- Encloses the motor and wiring behind a solder feeder that turns with a robot's tool shaft.
- Datum: the feeder body's rear face, left edge and underside. The body is 85 wide and 62 high.
- Fixing threads in the body, M3, 4 in front of its rear face: left side at heights 10 and 52; underside 75 from the left.
- Inside: a motor 35 square and 34 long, centred 42 across and 21 up; an encoder 15 x 16 long, at 14 across and 25 up.
- Terminal blocks on the right wall: M3 screws 50 and 74 back, heights 18 and 44. The upper one carries the 100 V AC of the soldering iron's heater.
- Cable gland on the left, 66 back and 38 up: needs an opening 32 high, 14 wide, in a 2 mm wall. It pulls with 13 N and bends with 0.67 N m, both ways (estimates).
- Downward: a hose, a thin cable, and a cord in an M12 grip.
- Wiring is done from behind, under a separate lid.
- A beam passes 77 above the datum, with a 10 mm cable bundle between.
- 150 a year.

A cheek, a foot, bosses and openings on five sides would call for a mould with side cores. At 150 a year the case is printed in nylon powder, which needs neither draft nor tooling. Plain PA12 is tough enough for a unit that gets knocked, but it burns on once it is lit, and the upper terminal block carries 100 V. So the powder is a flame-retardant PA12, rated V-0 at 2 mm, as thick as the walls; a rating for thicker walls only wouldn't cover them. It stretches less than plain PA12 before it breaks, so the first case must still pass a knock test. The lid closes the same room, and its designer is asked to use the same powder.

It is a box with 2 mm walls, 82 deep and open at the back. Its front is open too, where the feeder body closes it, so the motor simply reaches in. The floor lies 8 below the body's underside and makes room for wiring under the motor. A cheek reaches 9 forward along the body's left side with two screws, and a foot under the body takes a third.

The gland's load comes into the left wall, the same side as the two cheek screws. The opening has 5 mm corner radii to keep cracks from starting.

Four bosses, 8 square and 8 deep, take heat-set M3 inserts, because the lid comes off repeatedly. The top is level with the feeder's, 15 below the beam, so the bundle can lie between.

The part in build123d (millimetres):

```python
"""Feeder case, printed in flame-retardant PA12, V-0 at 2 mm. The brief's datum lies at (-100, -12, 222); x runs to the right, y back and z up."""

from build123d import *

UP, DOWN, LEFT, RIGHT, FRONT, BACK = (Vector(v) for v in ((0, 0, 1), (0, 0, -1), (-1, 0, 0), (1, 0, 0), (0, -1, 0), (0, 1, 0)))
ADD, CUT = Mode.ADD, Mode.SUBTRACT
CLEAR = {3: 3.4, 4: 4.5, 5: 5.5, 6: 6.6, 8: 9}
POST_D = 24
FEEDER_X0 = -100
FEEDER_X1 = -15
FEEDER_LOW = 222
FEEDER_TOP = 284
FEEDER_FLOOR = -20
FEEDER_BACK = -POST_D / 2
CASE_BACK, CASE_LOW, CASE_WALL, CASE_SCREWS = 72, 214, 2, (232, 274)
CASE_INLET, CASE_OUTLETS, TERMINAL_SCREWS = (54, 260), [(-84, 42), (-40, 40)], (38, 62)
CORD_OUTLET, TERMINAL_Z, HEATER_BLOCK_Z, CASE_BOSS = (-68, 54), 240, 266, 8
CASE_LID_SCREWS = [(x, z) for z in (CASE_LOW + 5, FEEDER_TOP - 5) for x in (FEEDER_X0 + 3, FEEDER_X1 - 5)]
CASE_FOOT_X = -25
GLAND_OPENING = (32, 14)


def into(point, way):
    """The place of a screw or hole that enters at point, going that way."""
    return Plane(point, z_dir=-way).location


def block(x0, x1, y0, y1, z0, z1, mode=ADD):
    with Locations(((x0 + x1) / 2, (y0 + y1) / 2, (z0 + z1) / 2)):
        Box(abs(x1 - x0), abs(y1 - y0), abs(z1 - z0), mode=mode)


def peg(points, way, d, length, mode=ADD):
    with Locations(*[into(p, way) for p in points]):
        Cylinder(d / 2, length, align=(Align.CENTER, Align.CENTER, Align.MAX), mode=mode)


def drill(points, way, d, depth):
    peg(points, way, d, depth, CUT)


def shape(outline):
    """A sketch through corners (u, v) or (u, v, radius)."""
    with BuildSketch(mode=Mode.PRIVATE) as sketch:
        turn = sum(a[0] * b[1] - a[1] * b[0] for a, b in zip(outline, [*outline[1:], outline[0]]))
        Polygon(*[p[:2] for p in (outline if turn > 0 else outline[::-1])], align=None)
        for u, v, radius in (p for p in outline if len(p) == 3 and p[2]):
            fillet(sketch.vertices().sort_by_distance((u, v, 0))[0], radius)
    return sketch.sketch


def rectangle(u0, u1, v0, v1, radius=0):
    return [(u0, v0, radius), (u1, v0, radius), (u1, v1, radius), (u0, v1, radius)]


def prism(plane, outline, length, way, mode):
    extrude(plane * (shape(outline) if isinstance(outline, list) else outline), length, dir=way, mode=mode)


def along_x(outline, x0, x1, mode=ADD):
    prism(Plane.YZ.offset(x0), outline, x1 - x0, RIGHT, mode)


def along_y(outline, y0, y1, mode=ADD):
    prism(Plane.XZ.offset(-y0), outline, y1 - y0, BACK, mode)


def on_y(y, points):
    return [(x, y, z) for x, z in points]


def on_z(z, points):
    return [(x, y, z) for x, y in points]


def gland_outline(grow):
    """The opening for a cable gland, along x."""
    long, wide = (size / 2 + grow for size in GLAND_OPENING)
    return shape(rectangle(-long, long, -wide, wide, 5 + grow))


left, wall, back = FEEDER_X0 - CASE_WALL, CASE_WALL, CASE_BACK - CASE_WALL
with BuildPart() as case:
    along_y(rectangle(left, FEEDER_X1, CASE_LOW, FEEDER_TOP, 2), FEEDER_BACK, back)
    along_y(rectangle(FEEDER_X0, FEEDER_X1 - wall, CASE_LOW + wall, FEEDER_TOP - wall, 1), FEEDER_BACK + wall, back, CUT)
    block(FEEDER_X0, FEEDER_X1 - wall, FEEDER_BACK, FEEDER_BACK + wall, FEEDER_LOW, FEEDER_TOP - wall, CUT)
    block(left, FEEDER_X0, FEEDER_FLOOR - 1, FEEDER_BACK, FEEDER_LOW, FEEDER_TOP - wall)
    drill([(left, FEEDER_BACK - 4, at) for at in CASE_SCREWS], RIGHT, CLEAR[3], wall)
    block(CASE_FOOT_X - 9, CASE_FOOT_X + 7, FEEDER_FLOOR - 1, FEEDER_BACK, FEEDER_LOW - wall, FEEDER_LOW)
    drill([(CASE_FOOT_X, FEEDER_BACK - 4, FEEDER_LOW)], DOWN, CLEAR[3], wall)
    for x, z in CASE_LID_SCREWS:
        along_y(rectangle(x - CASE_BOSS / 2, x + CASE_BOSS / 2, z - CASE_BOSS / 2, z + CASE_BOSS / 2, 1), back - CASE_BOSS, back)
    drill(on_y(back, CASE_LID_SCREWS), FRONT, 4, CASE_BOSS)  # for heat-set inserts
    along_x(Location(CASE_INLET, 90) * gland_outline(0), left, FEEDER_X0, CUT)
    drill(on_z(CASE_LOW, CASE_OUTLETS), UP, 7, wall)
    drill(on_z(CASE_LOW, [CORD_OUTLET]), UP, 12.3, wall)
    drill([(FEEDER_X1, y, z) for y in TERMINAL_SCREWS for z in (TERMINAL_Z, HEATER_BLOCK_Z)], LEFT, CLEAR[3], wall)

result = case.part
```
